Moving carriages on a gantry end their travel against rubber-like buffers. The carriage is a steel plate only 15 mm thick, too thin for the buffer's face. This piece completes the target.

- The buffer's flat face is 36 mm across. Its axis lies level with the plate's upper surface, or up to 2 mm below it.
- The buffer meets the plate's edge squarely, and must meet plate and piece together.
- Behind the edge, 24 mm of the upper surface is free. Sideways there is 74 mm.
- The buffer pushes with up to 13 kN, spread over its face.
- 72 a year.

Half of the buffer's face passes above the plate, so the job is a solid block on top, flush with the edge. Sawn S235 flat bar, welded on, needs no machining.

The buffer reaches 18 mm above the plate; the block is 20 mm high. It is 40 mm wide, 2 mm more than the buffer on each side.

About half the force, 6.5 kN, lands on it, roughly 8 mm above the plate. With 15 mm of depth behind the face, bending at the foot is 6,500 × 8 / (40 × 15² / 6) = 35 N/mm². That depth also stays inside the 24 mm that is free.

The welds work harder than the block. A bead along the front would hold the buffer off the plate, so fillets with a 4 mm throat run along the back and both ends only. The push tips the block about its back edge, and the end welds reach 6,500 × 8 / (2 × 4 × 15² / 3) = 87 N/mm², where about 200 is allowed. With the back weld's 6 mm leg the depth comes to 21 mm, still inside the 24 mm.

It has no holes, so it can be welded either way round.

The model, in FreeCAD:

```python
"""Striker."""

import FreeCAD as App
import Part
from FreeCAD import Vector

length, width, thick = 40, 15, 20

result = Part.makeBox(length, width, thick, Vector(-length / 2, -width / 2, 0))
Part.show(result)
```
